The end of a 5 mm hoist rope is held on the end face of a steel drum. You design the piece that holds it; we make 100 a year.

The drum turns about its axis, our datum, and its face reaches a radius of 52 mm, with rope grooves 2 mm deep cut into its rim. The rope comes in through a slot 6 mm wide and 4.2 mm deep. Under your part the slot is straight, 36.25 mm from the axis, and runs at least 20 mm to each side of the nearest point. The drum's face may be tapped beside it.

A fixed plate stands 8 mm off the face, a fixed ring surrounds it at 54 mm radius, and a shaft of 22.5 mm diameter fills the centre. Above the axis the plate has a notch, 44 mm wide and open at the top, whose floor lies 22.75 mm over the axis; the ring is cut away from 47 mm over the axis upward. Behind the plate a fixed switch of 50 mm diameter stands on the axis. The rope pulls with 1.9 kN at most, but about three turns always stay on the drum. It must be possible to change the rope with hand tools.

Three turns at a friction of 0.1 reduce 1.9 kN by e^(0.1 × 6π) = 6.6, so about 290 N reaches the clamp. Friction alone can hold that: the rope stands 5 − 4.2 = 0.8 mm out of its slot, and a flat plate squeezes it there.

The plate is S235, 30 × 40 × 5 mm, laser-cut and zinc-plated. It grips 40 mm of straight rope. Four M5 screws stand 7.5 mm to each side of the rope and 12 mm to each side of the middle, which leaves 2 mm of drum between thread and slot.

Their heads are countersunk flush, so 3 mm stays free to the fixed plate; cap heads, 5 mm high, would hit it. The corners have an 8 mm radius. Without it they would reach 55 mm from the axis and strike the ring at 54; rounded, they reach 52.9.

To change the rope, the drum is turned until the clamp stands at the top, before the notch. The screws, 16 mm long, come out through it with a 3 mm hex key. Then the clamp is lifted 7 mm, so that its lower edge stands 28.25 mm over the axis and clears notch and switch, and is drawn out the same way.

The model, in FreeCAD:

```python
"""Rope clamp, from the middle of its face on the drum: x points away from the drum's axis, which lies at x = -36.25, y runs along the rope, and z points away from the drum."""

import FreeCAD as App
import Part
from FreeCAD import Vector

ROPE_CLAMP, CLAMP_CORNER, CLAMP_SCREWS = (30, 40, 5), 8, (7.5, 12)


def corners(x, y):
    return [(x, y), (-x, y), (-x, -y), (x, -y)]


length, width, height = ROPE_CLAMP
clamp = Part.makeBox(length, width, height, Vector(-length / 2, -width / 2, 0))
upright = [e for e in clamp.Edges if abs(e.CenterOfMass.z - height / 2) < 1e-6]
clamp = clamp.makeFillet(CLAMP_CORNER, upright)

hole_radius, sink_radius = 5.5 / 2, 11.3 / 2
sink_depth = sink_radius - hole_radius  # 90 degree countersink
for x, y in corners(*CLAMP_SCREWS):
    clamp = clamp.cut(Part.makeCylinder(hole_radius, height, Vector(x, y, 0)))
    clamp = clamp.cut(Part.makeCone(hole_radius, sink_radius, sink_depth, Vector(x, y, height - sink_depth)))

result = clamp
Part.show(result)
```
